- Removable lid over the left half of the electronics in a bench robot's base. Indoors, glue drips.
- Datum: base centreline x = 0 (left negative), bulkhead's rear face y = 0, floor z = 0.
- Top flush at z = 125, between a slide bed at x = −48, the side member at x = −194.5 and the rear plate at y = 525.
- Supports: the side's ledge at z = 107.5, from x = −194.5 to −188; a 4 mm pin, 7 long, out of the bulkhead at x = −60, its top at z = 115.5.
- Screw holes facing it: M4 in the side at z = 112.5, y = 45, 262.5 and 480; M3 in the rear plate at (x, z) = (−60, 119.5).
- A cable chain ends on top: M3 at x = −87.5 and −98.5, y = 403. Its 5 and 3 mm leads go down at (−93, 428).
- Load: a leaning hand, 100 N.
- 300 a year.

The lid needs a foot, ribs and a flat top along its whole length. Milled, that means clearing 17.5 mm plate; extruded in 6063-T6 it needs only a saw and a few holes.

The plate is 5 mm thick and 524.5 long, which leaves 0.5 mm at the bulkhead. Its inner edge stops 2 mm from the bed. An 11 mm wide foot stands on the ledge and gives the three M4 side screws 11 mm of thread.

Two ribs, 10 wide, reach down to z = 115.5. The inner one, at x = −60, rests on the pin and takes the M3 thread in its rear end. If the inner 45 mm strip with this rib carried the 100 N alone over 525 mm, it would see about 59 MPa, so it springs back.

The chain's screws thread straight into the plate. A 16 × 26 slot passes the leads, and gives a finger hold for lifting the lid out.

CAD program (FreeCAD, mm):

```python
"""Left deck."""

import math
import FreeCAD as App
import Part
from FreeCAD import Vector

PITCH = {3: 0.5, 4: 0.7, 5: 0.8, 6: 1.0, 8: 1.25}
UP = Vector(0, 0, 1)
BACK = Vector(0, 1, 0)
HANDS = (-1, 1)
HALF_W = 220
BASE_L = 525
DECK_Z = 125
SIDE_TOP_W = 25.5
LEDGE_Z = 107.5
DECK_X = (50, HALF_W - SIDE_TOP_W)
DECK_T = 5
DECK_UNDER = 115.5
DECK_RIBS, DECK_RIB_W, DECK_FOOT_W, DECK_PLAY = (60, 130), 10, 11, 0.5
DECK_SCREW_Z, DECK_SCREWS_Y, DECK_END_HOLE = 112.5, (45, 262.5, 480), (DECK_RIBS[0], 119.5)
LINK = 18
TONGUE_L = 20
Y_CHAIN = dict(width=26, lower=20)
Y_CHAIN_AT = App.Placement(Vector(-93, 29, DECK_Z), App.Rotation(UP, -90))
DECK_WAY, DECK_WAY_SIZE = (-93, 428), (16, 26)


def outline(points, y):
    """A face through corners (x, z, radius), upright at y."""
    corners = [Vector(x, y, z) for x, z, radius in points]
    edges, first, last = [], None, None
    for i, corner in enumerate(corners):
        radius = points[i][2]
        before = (corners[i - 1] - corner).normalize()
        after = (corners[(i + 1) % len(corners)] - corner).normalize()
        half_angle = before.getAngle(after) / 2
        reach = radius / math.tan(half_angle)
        start, end = corner + before * reach, corner + after * reach
        middle = corner + (before + after).normalize() * (radius / math.sin(half_angle) - radius)
        if last is None:
            first = start
        else:
            edges.append(Part.LineSegment(last, start).toShape())
        edges.append(Part.Arc(start, middle, end).toShape())
        last = end
    edges.append(Part.LineSegment(last, first).toShape())
    return Part.Face(Part.Wire(edges))


def drill(solid, d, depth, points, out=UP):
    """Holes sunk from the points against the direction out."""
    return solid.cut([Part.makeCylinder(d / 2, depth, p, -out) for p in points])


def tap(solid, d, depth, points, out=UP):
    """Blind threads, with the tap drill's run-out and point under them."""
    core, floor = round(d - PITCH[d], 1), depth + 2 * PITCH[d]
    solid = drill(solid, d, depth, points, out)
    solid = drill(solid, core, floor - depth, [p - out * depth for p in points], out)
    tip = core / 2 * math.tan(math.radians(20))
    return solid.cut([Part.makeCone(core / 2, 0, tip, p - out * floor, -out) for p in points])


def window(solid, size, depth, point):
    """An opening with round ends, long in y."""
    r, s = size[0] / 2, (size[1] - size[0]) / 2
    a, b = point + Vector(r, -s, 0), point + Vector(r, s, 0)
    c, d = point + Vector(-r, s, 0), point + Vector(-r, -s, 0)
    opening = Part.Wire([
        Part.LineSegment(a, b).toShape(),
        Part.Arc(b, point + Vector(0, s + r, 0), c).toShape(),
        Part.LineSegment(c, d).toShape(),
        Part.Arc(d, point + Vector(0, -s - r, 0), a).toShape(),
    ])
    return solid.cut(Part.Face(opening).extrude(Vector(0, 0, -depth)))


def chain_holes(chain, run):
    """The two screw holes in the end bracket of the lower or upper run."""
    return [Vector(-chain[run] * LINK - TONGUE_L + 6, h * (chain["width"] / 2 - 7.5), 0) for h in HANDS]


Y_CHAIN_FIXED = [Y_CHAIN_AT.multVec(p) for p in chain_holes(Y_CHAIN, "lower")]
hand = -1

(inner, outer), under, half = DECK_X, DECK_Z - DECK_T, DECK_RIB_W / 2
ribs = [p for x in DECK_RIBS for p in ((x - half, under, 1.5), (x - half, DECK_UNDER, 0.5), (x + half, DECK_UNDER, 0.5), (x + half, under, 1.5))]
corners = [(inner, DECK_Z, 0.5), (inner, under, 0.5), *ribs, (outer - DECK_FOOT_W, under, 2), (outer - DECK_FOOT_W, LEDGE_Z, 1), (outer, LEDGE_Z, 1), (outer, DECK_Z, 0.5)]
plate = outline([(hand * x, *rest) for x, *rest in corners], BASE_L).extrude(Vector(0, DECK_PLAY - BASE_L, 0))
plate = drill(plate, 4, DECK_FOOT_W, [Vector(hand * outer, y, DECK_SCREW_Z) for y in DECK_SCREWS_Y], Vector(hand, 0, 0))
plate = tap(plate, 3, 9, [Vector(hand * DECK_END_HOLE[0], BASE_L, DECK_END_HOLE[1])], BACK)
plate = drill(plate, 3, DECK_T, Y_CHAIN_FIXED)
plate = window(plate, DECK_WAY_SIZE, DECK_T, Vector(*DECK_WAY, DECK_Z))

result = plate.removeSplitter()
Part.show(result)
```
